We need the central housing of a small servo, which locates motor, sensor and gear pin. Datum: centre of the servo's bottom face, x toward the motor, z up, mm.

- Covers meet it at z 5.8 (23.5 x 11.5) and z 16.7 (23.27 x 11.27). The upper has 1.05 walls and posts of radius 1.4 round the screws; the lower has lips 0.55 thick, 0.7 high. Screws of 1.2 pass at x ±10.25, y ±4.25.
- Motor, x 4.5, from below: 10 round, 8 across flats in y, top z 14.8, nose 4.0 x 0.6.
- Potentiometer, x -6, from below: 8.4 round, 3.2 high, top z 14.8, nose 2.4 x 1.2, keys 1.2 wide to radius 4.9 at ±45° from +x.
- Pin, x -0.7: 0.9, foot z 15.3. Its gear: radius 4.47, underside z 16.2.
- Gear over the potentiometer: underside z 17.25; takes end push.
- Lead's neck, -x wall: 4.7 x 2.5, soft, centre z 6.1.

Pin's foot carries 11 N. 300,000 yearly.

The lower seats of all three shafts sit in one ABS moulding, so at this end the gear centres depend on one tool. A deck from z 14.8 to 16.0 crosses a case that is open at both ends, and the mould parts along the shafts with 0.6 degree of draft on the walls.

Holes of 4.02 and 2.42 mm centre the two noses. Ribs 0.9 mm thick stand 0.05 mm off the bodies at the deck; draft opens the motor's gap to 0.11 mm where the lead-in starts, and a curved wall between the potentiometer's keys stops it turning. The pin sits in a blind hole, 0.01 mm tight, in a boss that ends 0.05 mm under its gear. A horseshoe 4.4 mm across rises to z 17.2 to take the end push; it is cut away where the pin's gear sweeps past.

Walls are 1.2 mm, rebated for the lower lips. A 0.4 mm spigot locates the upper cover. The notch reaches 1.45 mm above the lower seam and presses 0.1 mm into the lead's neck. The long screw holes are cored from both ends, which halves the length of each mould pin.

CAD program (build123d, mm):

```python
"""Middle case."""

from math import cos, radians, sin, tan
from build123d import *

LENGTH, WIDTH = 23.5, 11.5  # at the lower seam, from which the draft runs both ways
DRAFT, COVER_DRAFT = 0.6, 1.0
CORNER = 0.9
LOWER_SEAM, UPPER_SEAM = 5.8, 16.7
COVER_WALL = 1.05
WALL = 1.2
DECK_TOP, DECK_UNDER = 16.0, 14.8
LIP_T, LIP_H, SPIGOT_T, SPIGOT_H, SEAM_PLAY = 0.6, 0.7, 0.9, 0.4, 0.05  # lapped joints
SCREW_INSET = 1.5  # from the sides and ends, where the heads show
SCREW_X, SCREW_Y = LENGTH / 2 - SCREW_INSET, WIDTH / 2 - SCREW_INSET
COVER_POST = 1.4
CASE_POST = 1.55
RIB_T, INSIDE_R, FLOOR_R = 0.9, 0.25, 0.15
LEAD_IN = 0.3
OUTPUT_X = -6.0
MOTOR_CENTRES, CENTRES = 5.2, 5.3  # from pin to motor, and from potentiometer to pin
PIN_X = OUTPUT_X + CENTRES
MOTOR_X = PIN_X + MOTOR_CENTRES
FIRST_WHEEL = (0.195, 45, -0.65, 1.05, 0.85)
GEAR_1_Z = 16.2
GEAR_2_Z = 17.25
END_PLAY = 0.05
GEAR_ROOM = 0.2
PIN_PRESS = 0.01
PIN_D = 0.9
PIN_Z = 15.3
PIN_BOSS = 2.6
REST_D = 4.4  # horseshoe on which gear 2 rests, and through it the output gear
CASE_SCREW_CLEAR = 1.3
MOTOR_D = 10
MOTOR_FLATS = 8
MOTOR_NOSE = 4.0
MOTOR_RIB_PITCH, MOTOR_RIB_Z = 3.6, 8.5
SEAT_PLAY, NOSE_PLAY = 0.05, 0.02  # round the bodies of motor and potentiometer, and round the noses that centre them
POT_D = 8.4
POT_BUSH = 2.4
POT_KEY_W, POT_KEY_R, POT_KEY_ANGLE, POT_SEAT_H = 1.2, 4.9, 45, 2.8
LEAD_Z = 6.1
NECK_W = 4.7
NECK_H = 2.3
ON_BASE = (Align.CENTER, Align.CENTER, Align.MIN)


def level(z):
    return Plane.XY.offset(z)


def lean(z):
    """What the draft has taken off each side of the case at height z."""
    return abs(min(z, UPPER_SEAM) - LOWER_SEAM) * tan(radians(DRAFT)) + max(z - UPPER_SEAM, 0) * tan(radians(COVER_DRAFT))


def polar(radius, angle):
    return radius * cos(radians(angle)), radius * sin(radians(angle))


def screw_places():
    return GridLocations(2 * SCREW_X, 2 * SCREW_Y, 2, 2)


def footprint(z, corner, length=LENGTH):
    """The case's outline at height z."""
    less = 2 * lean(z)
    with BuildSketch(level(z)) as outline:
        RectangleRounded(length - less, WIDTH - less, corner)
    return outline.sketch


def corner_posts(z, radius):
    """Four corner squares, each rounded about its screw."""
    side = 4 * SCREW_INSET
    with BuildSketch(level(z)) as posts:
        with GridLocations(2 * (SCREW_X - radius) + side, 2 * (SCREW_Y - radius) + side, 2, 2):
            RectangleRounded(side, side, radius)
    return posts.sketch


def room(z, wall, post):
    """The outline inside a wall at height z, round the four screw posts."""
    less = 2 * (wall + lean(z))
    posts = corner_posts(0, post)
    with BuildSketch(level(z)) as outline:
        Rectangle(LENGTH - less, WIDTH - less)
        add(posts, mode=Mode.SUBTRACT)
        fillet([v for v in outline.vertices() if abs(v.X) > (LENGTH - less) / 2 - 0.01 or abs(v.Y) > (WIDTH - less) / 2 - 0.01], INSIDE_R)
    return outline.sketch


def notch():
    """The opening for the strain relief, seen from the cable end."""
    with BuildSketch(Plane.YZ.offset(-LENGTH / 2 - 1)) as opening:
        with Locations((0, LEAD_Z)):
            Rectangle(NECK_W, NECK_H)
    return opening.sketch


def sector(z, outer, middle, angle, x=0):
    """A slice of a disc about the angle middle."""
    rim = [Vector(x, 0) + polar(outer, middle + k * angle / 2) for k in (-1, 0, 1)]
    with BuildSketch(level(z)) as piece:
        with BuildLine():
            ThreePointArc(*rim)
            Polyline(rim[2], (x, 0), rim[0])
        make_face()
    return piece.sketch


def tip_radius(teeth):
    module, count, shift, addendum, _ = teeth
    return module * (count / 2 + shift + addendum)


def pot_outline(z, play=0):
    """The potentiometer's round body with its two keys."""
    with BuildSketch(level(z)) as outline:
        Circle(POT_D / 2 + play)
        with PolarLocations(0, 2, -POT_KEY_ANGLE, 4 * POT_KEY_ANGLE):
            Rectangle(POT_KEY_R + play, POT_KEY_W + 2 * play, align=(Align.MIN, Align.CENTER))
    return outline.sketch


def motor_outline(z, more=0):
    """The section of the motor's can."""
    with BuildSketch(level(z)) as outline:
        Circle(MOTOR_D / 2 + more)
        Rectangle(2 * MOTOR_D, MOTOR_FLATS + 2 * more, mode=Mode.INTERSECT)
    return outline.sketch


def drafted(outline, height, angle=DRAFT, edge=0):
    """An outline drawn up or down from its own level, narrowing by the draft; edge rounds its far end."""
    base = Plane.XY.offset(outline.center().Z)
    with BuildPart() as prism:
        extrude(outline, amount=abs(height), dir=(0, 0, 1 if height > 0 else -1))
        draft(prism.faces().filter_by(lambda f: abs(f.normal_at().Z) < 0.5), base, angle if height > 0 else -angle)
        if edge:
            fillet(prism.faces().sort_by(Axis.Z)[-1 if height > 0 else 0].edges(), edge)
    return prism.part


partition, wheel_room = MOTOR_X - MOTOR_D / 2 - SEAT_PLAY, tip_radius(FIRST_WHEEL) + GEAR_ROOM
with BuildPart() as case:
    add(drafted(footprint(LOWER_SEAM, CORNER), UPPER_SEAM - LOWER_SEAM))
    # a spigot rises into the top cover; inside it the deck is sunk, and it is open where gear 1 passes
    extrude(room(UPPER_SEAM, COVER_WALL + SEAM_PLAY, COVER_POST + SEAM_PLAY), amount=SPIGOT_H)
    chamfer(case.faces().sort_by(Axis.Z)[-1].edges(), 0.15)
    extrude(room(DECK_TOP, COVER_WALL + SEAM_PLAY + SPIGOT_T, COVER_POST + SEAM_PLAY + SPIGOT_T), amount=UPPER_SEAM + SPIGOT_H - DECK_TOP, mode=Mode.SUBTRACT)
    with Locations((PIN_X, 0, UPPER_SEAM)):
        Box(1.3 * wheel_room, WIDTH, SPIGOT_H, align=ON_BASE, mode=Mode.SUBTRACT)
    add(drafted(room(LOWER_SEAM, WALL, CASE_POST), DECK_UNDER - LOWER_SEAM, edge=FLOOR_R), mode=Mode.SUBTRACT)
    # rebate for the bottom cover's lips
    extrude(room(LOWER_SEAM, WALL - LIP_T, CASE_POST), amount=LIP_H + 0.1, mode=Mode.SUBTRACT)
    extrude(notch(), amount=1.5 + WALL, mode=Mode.SUBTRACT)
    # seat for the potentiometer: three ribs, and a curved wall that lies between its keys
    with BuildSketch(level(DECK_UNDER)), Locations((OUTPUT_X, 0)):
        Rectangle(RIB_T, WIDTH - WALL)
        Rectangle(OUTPUT_X + (LENGTH - WALL) / 2, RIB_T, align=(Align.MAX, Align.CENTER))
    extrude(amount=-POT_SEAT_H)
    extrude(sector(DECK_UNDER, partition - OUTPUT_X, 0, 2 * POT_KEY_ANGLE, OUTPUT_X), amount=POT_SEAT_H, dir=(0, 0, -1))
    extrude(pot_outline(DECK_UNDER, SEAT_PLAY).moved(Pos(OUTPUT_X, 0)), amount=POT_SEAT_H, dir=(0, 0, -1), mode=Mode.SUBTRACT)
    with Locations((OUTPUT_X, 0, DECK_UNDER - POT_SEAT_H)):
        Cone(POT_D / 2 + 0.2, POT_D / 2 - 0.1, 2 * LEAD_IN, align=ON_BASE, mode=Mode.SUBTRACT)
    # ribs for the motor
    flat, wall = MOTOR_FLATS / 2 + SEAT_PLAY, WIDTH / 2 - WALL / 2
    with BuildSketch(level(DECK_UNDER)):
        with Locations((MOTOR_X, 0)), GridLocations(MOTOR_RIB_PITCH, flat + wall, 2, 2):
            Rectangle(RIB_T, wall - flat)
        with Locations((MOTOR_X + MOTOR_D / 2 + SEAT_PLAY, 0)):
            Rectangle(WALL + 0.2, RIB_T, align=(Align.MIN, Align.CENTER))
    extrude(amount=MOTOR_RIB_Z - DECK_UNDER, taper=DRAFT)
    extrude(motor_outline(MOTOR_RIB_Z, LEAD_IN + 0.1).moved(Pos(MOTOR_X, 0)), amount=1, taper=20, mode=Mode.SUBTRACT)  # lead-in on the ribs
    # boss for the gear pin, with a thrust face for gear 1, and a horseshoe under gear 2
    with Locations((OUTPUT_X, 0, DECK_TOP)):
        Cylinder(REST_D / 2, GEAR_2_Z - END_PLAY - DECK_TOP, align=ON_BASE)
    with Locations((PIN_X, 0, DECK_TOP)):
        Cylinder(wheel_room, GEAR_2_Z - DECK_TOP, align=ON_BASE, mode=Mode.SUBTRACT)
        Cylinder(PIN_BOSS / 2 - 0.1, GEAR_1_Z - END_PLAY - DECK_TOP, align=ON_BASE)
    with Locations((PIN_X, 0, GEAR_1_Z - END_PLAY)):
        CounterSinkHole((PIN_D - PIN_PRESS) / 2, PIN_D / 2 + 0.05, GEAR_1_Z - END_PLAY - PIN_Z, 90)
    # the holes that centre potentiometer and motor
    for x, nose in ((OUTPUT_X, POT_BUSH), (MOTOR_X, MOTOR_NOSE)):
        with Locations(Plane((x, 0, DECK_UNDER), z_dir=(0, 0, -1))):
            CounterSinkHole((nose + NOSE_PLAY) / 2, nose / 2 + 0.1, GEAR_2_Z - DECK_UNDER, 90)
    # the screw holes are cored from both ends
    half = (UPPER_SEAM - LOWER_SEAM) / 2
    for face, way in ((LOWER_SEAM, 1), (UPPER_SEAM, -1)):
        with Locations(Plane((0, 0, face), (1, 0, 0), (0, 0, way))), screw_places():
            Cone(CASE_SCREW_CLEAR / 2 + half * tan(radians(DRAFT)), CASE_SCREW_CLEAR / 2, half, align=ON_BASE, mode=Mode.SUBTRACT)

result = case.part
```
